We need the outer half of a white cover for a toy robot's right thigh. It dresses a dark structural core and carries no load beyond a child's grip.

Datum: the hip cap's centre, thigh hanging; x runs outward from the robot's middle plane.
- Core stem: 9 mm ahead to 13.4 mm behind the datum. Its outer face is at x = 42.2 down to 15 mm below the datum, then slants to x = 49 at 39 mm.
- Core ends: a hip cap, 29 mm across round the datum and drawn out 6 mm toward the back, rising 18.4°, out to x = 42.8, with a 27.2 mm ring on its face out to x = 45.6; and a 28 mm knee block, x = 34 to 52, on the knee cheek's axis.
- Knee cheek: a 24 mm disc centred 53.8 mm below the datum; it turns ±12° against the thigh.
- Inner cover half: meets this one on a plane through x = 29.6 at the datum, leaning outward 0.25 mm per mm of drop. Its 2.3 mm screw comes through an 8.2 mm hole in the core, 29 mm below the datum; its post ends at x = 35.5.
- A moving bar, x = 35.9 to 39.7, comes within 3 mm behind that screw's axis.

Indoor use; 100,000 a year.

The part is a visible skin of which 100,000 are needed, so I mould it in white ABS with a 1.6 mm wall. The parting follows the slanted joint, and the shell pulls straight outward.

The inside is cut to the core's shape with 0.1 mm all round. Two cross ribs, 20 and 36.5 mm down, reach in to 0.1 mm from the stem, and the inner half has two like them on the other side, so the cover can shift sideways by no more than that each way, and does not hang on its one screw alone.

The moving bar decides the screw boss. It may reach 3 mm behind the axis, so a 5 mm boss just clears it by about half a millimetre, where a 7.2 mm one would be struck. The boss runs through the core to x = 35.5 and ends in a 3.8 mm spigot that centres the inner half.

At the bottom a 25 mm round cut clears the knee cheek by 0.5 mm, and the edge rises toward the back. A notch in the top edge, 15.2 mm wide, clears the hip cap's ring. Half of a raised strip, 4 × 19 mm over both covers, decorates the front at the joint.

The part in CadQuery (millimetres):

```python
"""Right outer thigh, hanging from the hip cap's centre; y points aft and z up.
It is built as the left one, with x outward from the robot's middle, and mirrored at the end, so outward is -x in the result."""

import math
from itertools import pairwise
import cadquery as cq

SIDE = cq.Location(cq.Plane.named("YZ"))  # u = y, v = z, levels toward the left
FRONT = cq.Location(cq.Plane.named("XZ"))  # u = x, v = z, levels toward the front
WALL, PIN_DRAFT, LEAST_DRAFT = 1.6, 0.7, 0.55
GAP = 0.1  # between pieces that lie in each other
PILOT_D = 1.8
BOSS_D = 5
SPIGOT_D = 3.8
SPIGOT = 0.8
LEG_X, HIP_X, HIP, KNEE = 43, 32, (0, 150), (-17, 99)  # the middles of hip cap and knee cap, as (y, z)
THIGH = math.dist(HIP, KNEE)
THIGH_PITCH = math.degrees(math.atan2(HIP[0] - KNEE[0], HIP[1] - KNEE[1]))
CHEEK_R = 12
THIGH_COVER = [(57.5, -15.8, 11.2, 12.6), (53, -18, 13, 14.6), (47, -19, 14.1, 15.8), (16.5, -19, 14.3, 18.2), (12.2, -14.6, 11.8, 15)]
COVER_X, COVER_SPLAY, COVER_SCREW, STRIP = 29.6, 0.25, (0, -29), (4, 19, -35)  # strip: width, length, middle
COVER_END = [(-30, -62.5, 0), (30, -37, 0), (30, 0, 0), (-30, 0, 0)]
COVER_NOTCH = [(-7.2, -15.2, 1.2), (8, -15.2, 1.2), (8, -10, 0), (-7.2, -10, 0)]
HIP_R, HIP_TAIL, HIP_IN, HIP_OUT = 14.5, 6, 17.3, 42.8
BARREL = (10.2, -8.5, 12.3, 19.5)  # half width, bottom, top, front
KNEE_R = 14
KNEE_W = 9
KNEE_BEVEL = (1.5, 2.4)
STEM, STEM_BEND, STEM_W = (-9, 13.4), (15, 39), ((6, 10.2), (8.7, 6))  # front and back; its two bends; its inner and outer width above and below them
LINK_X = (35.9, 39.7)


def tan(degrees):
    return math.tan(math.radians(degrees))


def ridged(front, back, half):
    """A whole outline from its right half, with a ridge at each end of its middle line, where the seam runs."""
    return [(0, front, 0), *half, (0, back, 0), *((-u, v, r) for u, v, r in reversed(half))]


def filleted(corners, level=0):
    """A closed outline in straight lines and arcs round corners (u, v, radius), listed anticlockwise."""
    points = [cq.Vector(u, v, level) for u, v, _ in corners]
    sides = [q - p for p, q in pairwise([*points, points[0]])]
    turns = [sides[k - 1].getAngle(sides[k]) for k in range(len(sides))]
    wanted = [corner[2] * math.tan(turn / 2) for corner, turn in zip(corners, turns)]
    fits = [min(1, 0.97 * side.Length / (a + b or 1e-6)) for side, (a, b) in zip(sides, pairwise([*wanted, wanted[0]]))]
    arcs = []
    for k, p in enumerate(points):
        back = wanted[k] * min(fits[k - 1], fits[k])
        arcs.append((p - sides[k - 1].normalized() * back, sides[k - 1], p + sides[k].normalized() * back) if corners[k][2] else (p, None, p))
    edges = []
    for (start, way, end), following in pairwise([*arcs, arcs[0]]):
        if way is not None:
            edges.append(cq.Edge.makeTangentArc(start, way, end))
        edges.append(cq.Edge.makeLine(end, following[0]))
    return cq.Wire.assembleEdges(edges)


def normals(corners):
    return [cq.Vector(b[1] - a[1], a[0] - b[0]).normalized() for a, b in zip(corners, [*corners[1:], corners[0]])]


def inset(corners, by):
    """The outline with its sides moved inward: by one distance, or by one for each side."""
    by = by if isinstance(by, list) else [by] * len(corners)
    out, ways = [], normals(corners)
    for k, (u, v, r) in enumerate(corners):
        a, b, mean = ways[k - 1], ways[k], (by[k - 1] + by[k]) / 2
        step = (a + b) * (mean / (1 + a.dot(b))) + (b - a) * ((by[k] - by[k - 1]) / 2 / max(1 - a.dot(b), 0.25))
        out.append((u - step.x, v - step.y, r and max(r - mean * a.cross(b).z, 0.4)))
    return out


def hollowed(rows, wall):
    """The rows of the room behind a wall."""
    out, last = [], len(rows) - 1
    for k, (level, corners) in enumerate(rows):
        (low, below), (high, above) = rows[max(k - 1, 0)], rows[min(k + 1, last)]
        gain = [cq.Vector(b[0] - a[0], b[1] - a[1]) for a, b in zip(below, above)]
        leans = [math.atan2(-way.dot(gain[i] + gain[(i + 1) % len(gain)]) / 2, high - low) for i, way in enumerate(normals(corners))]
        drop = wall * sum(map(math.sin, leans)) / len(leans)
        drop = {0: -wall, last: wall}.get(k, drop)
        sides = [wall * min(max((1 - drop / wall * math.sin(a)) / math.cos(a), 0.3), 2.5) for a in leans]
        out.append((level - drop, inset(corners, sides)))
    return out


def body(rows, at=cq.Location()):
    """A loft through rows (level, corners)."""
    solid = cq.Solid.makeLoft([filleted(corners, level) for level, corners in rows], True)
    return cq.Workplane(obj=solid.moved(at))


def pad(corners, low, high, draft=PIN_DRAFT):
    """A rounded outline in the side view, raised from low to high, and narrowing that way."""
    return body([(low, corners), (high, inset(corners, abs(high - low) * tan(draft)))], SIDE)


def turned(profile, spot):
    """A profile of (radius, x) revolved about the line along x through spot (y, z)."""
    return (
        cq.Workplane("XY")
        .polyline([(x, r) for r, x in profile])
        .close()
        .revolve(360, (0, 0, 0), (1, 0, 0))
        .rotate((0, 0, 0), (1, 0, 0), 37)
        .translate((0, *spot))
    )


def post(d, low, high, spot, draft=PIN_DRAFT, lead=0):
    """A round post or hole, d across at high, which widens toward low; lead chamfers its tip."""
    tip = [(d / 2, high - math.copysign(lead, high - low)), (d / 2 - lead, high)] if lead else [(d / 2, high)]
    return turned([(0, low), (d / 2 + abs(high - low) * tan(draft), low), *tip, (0, high)], spot)


def roof(z, x=0):
    """All that lies under a ridge along y, which gives a level top its draft."""
    eaves = z - 60 * tan(PIN_DRAFT)
    points = [(x - 60, z - 200), (x + 60, z - 200), (x + 60, eaves), (x, z), (x - 60, eaves)]
    return cq.Workplane("XZ").polyline(points).close().extrude(100, both=True)


AFT = THIGH_PITCH  # the direction that is level and points aft when the robot stands
THIGH_KNEE = (0, -THIGH)
COVER_SEAM = LINK_X[0] - 0.4  # where the posts of the cover's screw meet; the thick one ends short of the link


def cover_x(drop):
    return COVER_X + COVER_SPLAY * drop


def core_body():
    """Hip block, stem and knee block, with the gap round them."""
    aft = math.radians(AFT)
    middle = (HIP_TAIL / 2 * math.cos(aft), HIP_TAIL / 2 * math.sin(aft))
    drum = [(HIP_IN - GAP, 0.35), (HIP_X, 0), (HIP_OUT - 1.4 + GAP / 2, 0.25), (HIP_OUT + GAP, 1.4 + GAP / 2)]
    rings = []
    for x, less in drum:
        d = 2 * (HIP_R + GAP - less)
        rings.append(cq.Workplane("YZ", origin=(x, *middle)).slot2D(HIP_TAIL + d, d, AFT).val())
    hip = cq.Workplane(obj=cq.Solid.makeLoft(rings, True))

    w, low, high, front = BARREL
    outline = inset([(HIP_X + u, v, r) for u, v, r in [(w, low, w), (w, high - 0.3, 2.5), (0, high, 0), (-w, high - 0.3, 2.5), (-w, low, w)]], -GAP)
    tip = -GAP - front
    nose = [(HIP_X - 20, 0), (HIP_X - 20, tip + 0.45), (HIP_X, tip), (HIP_X + 20, tip + 0.45), (HIP_X + 20, 0)]
    barrel = cq.Solid.extrudeLinear(filleted(outline, 2), [], cq.Vector(0, 0, front - 1)).moved(FRONT)
    barrel = cq.Workplane(obj=barrel).intersect(cq.Workplane("XY").polyline(nose).close().extrude(30, both=True))

    (front, back), (above, below) = STEM, STEM_W
    stem = [(-drop, inset([(x, front, 0), (x + outer, front + 0.2, 2.6), (x + outer, back - 0.2, 2.6), (x, back, 0), (x - inner, back - 0.2, 2.6), (x - inner, front + 0.2, 2.6)], -GAP))
            for drop, x, (inner, outer) in ((THIGH - 5, LEG_X, below), (STEM_BEND[1], LEG_X, below), (STEM_BEND[0], HIP_X, above), (6, HIP_X, above))]

    knee = [(0, -GAP - KNEE_W), (KNEE_R + 0.6 * GAP - KNEE_BEVEL[0], -GAP - KNEE_W), (KNEE_R + GAP - 0.2, -0.4 * GAP - KNEE_W + KNEE_BEVEL[1]), (KNEE_R + GAP, 0)]
    knee += [(r, -x) for r, x in knee[-2::-1]]
    return hip.union(barrel).union(body(stem)).union(turned([(r, LEG_X + x) for r, x in knee], THIGH_KNEE))


def cover_body(wall=0):
    """The whole cover; with wall, the room inside it."""
    rows = [(-drop, [(cover_x(drop) + u, v, r) for u, v, r in ridged(front, back, [(0.58 * w, front + 0.4, 3), (w, front + 6.5, 9), (w, back - 0.4, 8.5)])])
            for drop, front, w, back in THIGH_COVER]
    top = THIGH_COVER[-1][0] + wall + 0.02
    return body(hollowed(rows, wall) if wall else rows).intersect(roof(-top, cover_x(top)))


# the strip on the front
width, length, middle = STRIP
lean = 90 + math.degrees(math.atan(COVER_SPLAY))
more = 2 * 1.2 * tan(10)
strip = (
    cq.Workplane("XZ", origin=(cover_x(-middle), -18.4, middle))
    .slot2D(length + more, width + more, lean)
    .workplane(offset=1.2)
    .slot2D(length, width, lean)
    .loft(ruled=True)
)

# the room inside, less its ribs
room = cover_body(WALL)
for z in (-20, -36.5):
    corners = [(-6, z - 0.6, 0), (9, z - 0.6, 0), (9, z + 0.6, 0), (-6, z + 0.6, 0)]
    room = room.cut(pad(corners, cover_x(-z) + 1, cover_x(-z) + 20, -PIN_DRAFT))

# all that lies outside the seam
outside = (
    cq.Workplane("XZ")
    .polyline([(cover_x(-40), 40), (cover_x(100), -100), (200, -100), (200, 40)])
    .close()
    .extrude(100, both=True)
)

half = (
    cover_body()
    .union(strip)
    .cut(room)
    .intersect(pad(COVER_END, 23, 68))
    .intersect(outside)
    .cut(core_body())
    .cut(post(2 * CHEEK_R + 1, LEG_X + 25, LEG_X - 10, THIGH_KNEE))
    .cut(pad(COVER_NOTCH, HIP_X + 20, HIP_X - 3))
)

# the post that takes the screw's thread; it stands from the wall to the seam
boss = post(BOSS_D, COVER_SEAM + 14.8, COVER_SEAM, COVER_SCREW).intersect(cover_body(WALL / 2))
# the boss's tip, which reaches past the seam and locates the other half
spigot = post(SPIGOT_D, COVER_SEAM + 1, COVER_SEAM - SPIGOT, COVER_SCREW, lead=0.3)
# it goes on past the screw's tip and cores the post down to the wall
pilot = post(PILOT_D + 0.05, COVER_SEAM + 13.4, COVER_SEAM - 1, COVER_SCREW, -LEAST_DRAFT)

piece = half.union(boss).union(spigot).cut(pilot)

result = piece.mirror("YZ")
```
